Two small air slides in a machine each need a body that holds the cylinder and guides two 10 mm rods beside it; four a year. The rods are 56 mm apart with the cylinder midway, all 15 mm above a flat mounting face that will be drilled to suit. The cylinder has a 20 mm end cap and an M16 x 1.5 nose 17 mm long, held by a nut 8 mm high and 24 mm across flats, and its air ports must face straight away from the mounting face. The rods run in bushes 14 mm outside and 10 mm long. The worst load is 101 N, parallel to the rods but 65 mm to one side of them, ten times a minute.

One block in 6061-T6, 45 x 100 x 30 mm, holds cylinder and rods, so their alignment comes from one set-up. It serves both slides.

The cylinder's nose passes an 8 mm web and is held by its nut, which lets the cylinder be turned until its ports face away from the mounting face. A pocket 36 mm wide and 12 mm deep takes the nut and a socket spanner. On the other side a 34 mm slot clears the end cap. It leaves 7 mm on each side of the cap, too little for an air fitting, so the front port can't face sideways.

The 45 mm length is for the rods. With a bush at each end, 34.5 mm apart, the offset load gives 101 x 65 / 34.5 = 190 N over two rods. That is 95 N a bush, about 1 MPa on sintered bronze.

Four counterbored M5 holes and two 6 mm dowel holes lie outside the rods, with 5 mm of metal to the bush bores.

The part in CadQuery (millimetres):

```python
"""Guide block. The axes of rods and cylinder lie at z = 0, and the mounting face at z = -15."""

import cadquery as cq

CLEAR = {3: 3.4, 4: 4.5, 5: 5.5, 6: 6.6, 8: 9, 10: 11}  # ISO 273 medium
DRILL_POINT = 0.3  # length of a 118 degree point, in diameters
LEAD_IN = 0.5
DOWEL, SLIP = 6, 0.03  # ISO 2338 pins: pressed into one piece, a slip fit in the other
CLAMP_NOSE_D = 16
GUIDE, GUIDE_WEB, GUIDE_SLOT, GUIDE_ROD_PITCH = (45, 100, 30), 20, 34, 56
NUT_SLOT = (12, 36)
GUIDE_SCREWS, GUIDE_DOWELS = [(x, y) for x in (7, 38) for y in (-43, 43)], ((22.5, -43), (22.5, 43))
SLEEVE_D = 14


def ream_drill(d):
    return round(d - 0.16, 1) if d < 13 else d - 0.5


def reamed_blind(d, depth):
    """A cutter for a blind reamed hole, from its mouth at the origin up along z."""
    core = ream_drill(d)
    return (
        cq.Workplane("XZ")
        .polyline([
            (0, 0),
            (d / 2 + LEAD_IN, 0),
            (d / 2, LEAD_IN),
            (d / 2, depth),
            (core / 2, depth),
            (core / 2, depth + 1),
            (0, depth + 1 + DRILL_POINT * core),
        ])
        .close()
        .revolve(360, (0, 0), (0, 1))
    )


ROD_Y = (-GUIDE_ROD_PITCH / 2, GUIDE_ROD_PITCH / 2)

length, width, high = GUIDE
slot = (
    cq.Workplane("XY")
    .box(length, GUIDE_SLOT, high, centered=(False, True, True))
    .edges("|Z and <X")
    .fillet(6.5)
    .translate((GUIDE_WEB, 0, 0))
)
nut_slot = cq.Workplane("XY").box(*NUT_SLOT, high, centered=(False, True, True))  # takes a socket spanner

guide = (
    cq.Workplane("XY")
    .box(length, width, high, centered=(False, True, True))
    .cut(slot)
    .cut(nut_slot)
)

# clears the M16 nose of an ISO 6432 cylinder, which its nut holds with the ports turned to +z
guide = guide.copyWorkplane(cq.Workplane("ZY")).hole(CLAMP_NOSE_D + 0.5, GUIDE_WEB)
guide = (
    guide.copyWorkplane(cq.Workplane("ZY"))
    .pushPoints([(0, y) for y in ROD_Y])
    .cskHole(SLEEVE_D, SLEEVE_D + 2 * LEAD_IN, 90)
)
guide = (
    guide.copyWorkplane(cq.Workplane("XY", origin=(0, 0, high / 2)))
    .pushPoints(GUIDE_SCREWS)
    .cboreHole(CLEAR[5], 9.5, 5.5)
)
for x, y in GUIDE_DOWELS:
    guide = guide.cut(reamed_blind(DOWEL + SLIP, 10).translate((x, y, -high / 2)))

result = guide
```
